An earth strap links the aluminium housings of neighbouring busway lengths. It lies across two rails on top of each housing, and this piece gives its bolts something to pull on. Heights in mm from the slot's floor.
- The strap has two M6 bolts, 29 apart across the rails. Their tips may reach 1.5 below the slot's floor.
- The rails form a T-slot: 66 wide and 5 high inside, under lips 2 thick; their tops are at 7.
- The mouth is 42 wide, but 44.6 over the last 27.2 before the housing's end. An end cap closes the slot there after fitting.
- Tightening must press the piece onto the lips' bare undersides and the strap onto the rails.
- It must not turn, slide along the slot or drop out, with or without bolts.
- Indoor air; 20,000 a year.

This is a T-nut, loaded by its bolts and made 20,000 times a year. Its two levels and two through holes all lie in one pressing direction, so it is pressed and sintered in steel, tapped, then zinc plated against rust.

The wings are 62 mm wide and 4.7 mm high, so they slip under the 5 mm lips with 0.3 mm to spare. Tightening draws them up, and each side bears over about 8.7 x 26 mm.

The middle is 44 x 26 mm and stands 6.5 mm high. Drawn up by 0.3 mm, it still ends 0.2 mm below the rails' tops. The strap therefore meets the rails first, and the bolts clamp strap, lips and wings together.

The middle fits the widened mouth but can't pass into the 42 mm part. That step and the end cap hold the piece lengthwise with no fastener.

The thread is 6.5 mm long, about one diameter, and runs right through, so that the bolts can pass.

The part in FreeCAD (millimetres):

```python
"""Earth pad."""

import FreeCAD as App
import Part
from FreeCAD import Vector

HEIGHT = 54
DECK = 47
RAIL_LIP = 2
PAD_L, PAD_W, PAD_H, PAD_HOLES, PAD_THREAD, PAD_PLAY = 26, 44, 6.5, 29, 6, 0.3
PAD_WINGS, PAD_R = 62, 1.5


def pad_blank():
    # wings, under the rails' lips
    wing_h = HEIGHT - DECK - RAIL_LIP - PAD_PLAY
    wings = Part.makeBox(PAD_WINGS, PAD_L, wing_h, Vector(-PAD_WINGS / 2, -PAD_L / 2, 0))
    corners = [e for e in wings.Edges if abs(e.CenterOfMass.z - wing_h / 2) < 1e-6]
    wings = wings.makeFillet(PAD_R, corners)
    body = Part.makeBox(PAD_W, PAD_L, PAD_H, Vector(-PAD_W / 2, -PAD_L / 2, 0))
    return wings.fuse(body).removeSplitter()


pad = pad_blank()
for x in (-PAD_HOLES / 2, PAD_HOLES / 2):
    pad = pad.cut(Part.makeCylinder(PAD_THREAD / 2, PAD_H + 2, Vector(x, 0, -1)))

result = pad
Part.show(result)
```
